- Carries twelve magnets on one side of a flat generator and closes their field behind them. Two identical discs face each other across the stator.
- Datum: the face with the magnets, on the axis.
- Magnets: 15 across, 5 thick, at radius 37, every 30 degrees from 15, poles alternating.
- Spacer between the discs: 28 across, with a 10.4 centring nose and M3 threads at radius 10, at 60, 180 and 300 degrees. A 1 mm cage lies between spacer and disc.
- The stator's bore is 40; its fixed sleeves begin at radius 46.
- Room behind the face: 2.5 at the axis.
- The discs attract each other with about 140 N, and must go together and come apart by hand tools.
- Damp air. 3,000 a year.

The field needs low-carbon steel behind the magnets, so this is DC01 sheet, 2 thick, laser cut and zinc plated. At 90 across it backs the magnets fully, since they end at radius 44.5, and still turns 1 mm inside the sleeves.

Nobody can hold 140 N steady by hand next to a stator. Three M4 threads at radius 17 take long jacking screws that let the disc down slowly and push it off again. That radius lies between the spacer and the stator's bore, with 1 mm free on both sides of the screw.

The threads line up with the magnet at 15 degrees and every fourth one after it, which are all north. Turned face to face, each north of one disc then meets a south of the other. The bore is 10.7 for the nose, and the M3 screws are countersunk because there is no room for heads.

CAD program (CadQuery, mm):

```python
"""Magnet disc. Back iron; cage and magnets are glued to its face at z = 0, with a north pole outward in line with each jacking thread.
Three M4 x 40 screws in these threads let the lower disc on, and draw it off, against the magnets' 140 N."""

from math import cos, radians, sin
import cadquery as cq

M4 = 4
SINK_D, SINK_HOLE = 6.72, 4  # seat of an ISO 10642 M3 head; the wide hole leaves a land in 2 mm sheet
NOSE_D = 10.4  # the spacer's centring nose
DISC_D, DISC_T = 90, 2
DISC_BORE, JACK_R = NOSE_D + 0.3, 17  # it centres on the spacer; circle of the jacking threads
POLES = 12
POLE_START = 180 / POLES  # half a pitch off a screw, so that of two like discs, face to face, each north meets a south
SPACER_SCREW_R = 10


def polar(r, angle):
    return r * cos(radians(angle)), r * sin(radians(angle))


def circle_of(r, count, start=0):
    return [polar(r, start + i * 360 / count) for i in range(count)]


SPACER_HOLES = circle_of(SPACER_SCREW_R, 3, 60)
JACK_HOLES = circle_of(JACK_R, 3, POLE_START)

disc = (
    cq.Workplane("XY")
    .circle(DISC_D / 2)
    .extrude(DISC_T)
    .faces(">Z")
    .workplane(origin=(0, 0, 0))
    .hole(DISC_BORE)
    .faces(">Z")
    .workplane(origin=(0, 0, 0))
    .pushPoints(JACK_HOLES)
    .hole(M4)
    .faces(">Z")
    .workplane(origin=(0, 0, 0))
    .pushPoints(SPACER_HOLES)
    .cskHole(SINK_HOLE, SINK_D, 90)
)

result = disc
```
